Design the ball carrier of a lever-operated collet closer; it also gives the grip setting its clicks. Positions run from the spindle's rear end, plus rearward.

- Spindle: 40.92 mm spigot, end face 36 to 40.1 mm diameter, 38 mm groove from -7 to -3. The carrier turns on it but stays on.
- Draw tube, 34.92 mm: turns the carrier by a 3 × 8 mm lengthwise slot at +2.7, and slides 0.54 mm.
- Fourteen 8 mm balls at +12.4, centres at radius 22 closed, 23.1 open. A 45 mm cone ring behind them pushes them forward with 5 kN.
- Sleeve, 52 mm bore: stop its front at -6, and its rear shoulder (54.2 to 57.1 mm diameter) at +23.9 against 1.14 kN.
- Sprung detent, 90° nose with 1.2 mm flat, radius 32, tip at -10.1: 24 clicks a turn.
- Room: -11.6 to +28.1, 70 mm diameter.

Oil, coolant, chips. 1,500 yearly.

The balls push this part forward and the sleeve's end stop pulls it back. Forward, an inner step seats on the spindle's end: 5 kN / 245 mm² = 20 MPa. Rearward, an M5 dog-point screw runs in the spindle's groove. An M4 one slides in the tube's slot.

The M5 hole overlaps the flange that stops the open sleeve, so a 7 mm spot face cut into the flange's back makes room for drill and screw. A snap ring in a 50.5 mm groove stops the closed sleeve.

Each ball presses 5 kN / 14 = 357 N on the front of its 8.2 mm hole. The cone ring's 45.4 mm pocket ends 0.6 mm behind that point, so solid metal takes the load. A deeper pocket would leave the closed balls on the inner edge of a 3.3 mm wall.

Twenty-four 3 mm notches let the detent in 0.9 mm.

It is turned, milled, case hardened 0.6 mm deep to 60 HRC against ball wear, then ground. The M4 and M5 threads are masked from carburizing, as a case this deep would make them brittle right through. The 1.9 mm webs between holes keep a tough core.

The model, in FreeCAD:

```python
"""Clutch plate, the ball carrier.

z runs rearward from its front face; the spindle's rear end, the brief's datum, is at z = 11.
The constants named X run rearward from the front of the indexer's body, which puts that end at 98.6.
"""

from math import radians, sin
import FreeCAD as App
import Part
from FreeCAD import Vector

SLIP = 0.05
TUBE_BORE = 35
SPIGOT_D = 41
TAIL_X = 98.6
GROOVE_X = (91.6, 95.6)
STOPS = 24
STEP = 360 / STOPS
NOTCH_W = 3
DETENT_ANGLE = 90 + STEP / 2
PIVOT_X, PIVOT_Y, YOKE_CLOSED, YOKE_OPEN = 103, 26, 18, -6
SLEEVE_LIP = 2.5
SLEEVE_GROOVE_W = 10.4
SLEEVE_X = round(PIVOT_X + PIVOT_Y * sin(radians(YOKE_CLOSED)) - SLEEVE_GROOVE_W / 2 - SLEEVE_LIP, 1)
SLEEVE_TRAVEL = round(SLEEVE_X + SLEEVE_LIP + SLEEVE_GROOVE_W / 2 - PIVOT_X - PIVOT_Y * sin(radians(YOKE_OPEN)), 1)
BALLS = 14
BALL_D = 8
BALL_X = 111
SLEEVE_STEP = 19
BALL_ANGLES = [(k + 0.5) * 360 / BALLS for k in range(BALLS)]
CLUTCH_D, CLUTCH_T, CLUTCH_NOTCH_R, CAGE_D, CAGE_X, CAGE_HOLE = 68, 5, 31.5, 52, (107.6, 126.3), 8.2
CLUTCH_X = SLEEVE_X - SLEEVE_TRAVEL - CLUTCH_T
KEEPER_THREAD = (5, 0.8)
KEEPER_X = sum(GROOVE_X) / 2
KEEPER_SPOT_D, KEEPER_SPOT_R = 7, 25.5  # a spot face in the flange's back makes room for drill, tap and screw
DOG_THREAD = (4, 0.7)
DOG_X = 101.3
CONE_D = 45
CLIP_D, CLIP_BORE, CLIP_T, CLIP_X = 55.1, 50.5, 1.5, SLEEVE_X + SLEEVE_STEP + 0.2


def radial(r, z, angle):
    """A place on a round piece that looks outward."""
    turn = App.Placement(Vector(), App.Rotation(Vector(0, 0, 1), angle))
    return turn * App.Placement(Vector(r, 0, z), App.Rotation(Vector(0, 1, 0), 90))


def radial_cylinder(d, length, place):
    cylinder = Part.makeCylinder(d / 2, length)
    cylinder.Placement = place
    return cylinder


def half_section(*corners):
    """The half section of a round piece from its corners (diameter, z) or (diameter, z, chamfer)."""
    points = []
    for i, (d, z, *size) in enumerate(corners):
        corner = Vector(d / 2, 0, z)
        if not size:
            points.append(corner)
            continue
        for other in (corners[i - 1], corners[(i + 1) % len(corners)]):
            along = Vector(other[0] / 2, 0, other[1]) - corner
            along.normalize()
            points.append(corner + along * size[0])
    return Part.Face(Part.makePolygon(points + points[:1]))


def make_ring(d, bore, length):
    return Part.makeCylinder(d / 2, length).cut(Part.makeCylinder(bore / 2, length))


def notches(r, angle, length):
    """A ring of round-bottomed notches that open outward from the radius r."""
    w = NOTCH_W / 2
    bottom = Part.Arc(Vector(r, -w, 0), Vector(r - w, 0, 0), Vector(r, w, 0)).toShape()
    sides = Part.makePolygon([Vector(r, w, 0), Vector(r + 6, w, 0), Vector(r + 6, -w, 0), Vector(r, -w, 0)])
    notch = Part.Face(Part.Wire([bottom] + sides.Edges)).extrude(Vector(0, 0, length))
    return [notch.rotated(Vector(), Vector(0, 0, 1), angle + k * STEP) for k in range(STOPS)]


cage, seat, (floor, end) = CAGE_D - SLIP, TAIL_X - CLUTCH_X, (x - CLUTCH_X for x in CAGE_X)
profile = half_section((SPIGOT_D, 0, 0.5), (CLUTCH_D, 0, 0.3), (CLUTCH_D, CLUTCH_T, 0.3), (cage, CLUTCH_T), (cage, end, 0.5),
                       (CONE_D + 0.4, end, 0.3), (CONE_D + 0.4, floor), (TUBE_BORE, floor), (TUBE_BORE, seat), (SPIGOT_D, seat))
clutch = profile.revolve(Vector(), Vector(0, 0, 1), 360)
clutch = clutch.cut(make_ring(CLIP_D, CLIP_BORE, CLIP_T + 0.1).translated(Vector(0, 0, CLIP_X - CLUTCH_X - 0.1)))
clutch = clutch.cut(notches(CLUTCH_NOTCH_R, DETENT_ANGLE, CLUTCH_T))
for angle in BALL_ANGLES:
    place = radial(14, BALL_X + (CAGE_HOLE - BALL_D) / 2 - CLUTCH_X, angle)
    clutch = clutch.cut(radial_cylinder(CAGE_HOLE, 14, place))
for (d, _), x in ((KEEPER_THREAD, KEEPER_X), (DOG_THREAD, DOG_X)):
    clutch = clutch.cut(radial_cylinder(d, CAGE_D, radial(0, x - CLUTCH_X, 180)))
clutch = clutch.cut(radial_cylinder(KEEPER_SPOT_D, CAGE_D, radial(KEEPER_SPOT_R, KEEPER_X - CLUTCH_X, 180)))

result = clutch
Part.show(result)
```
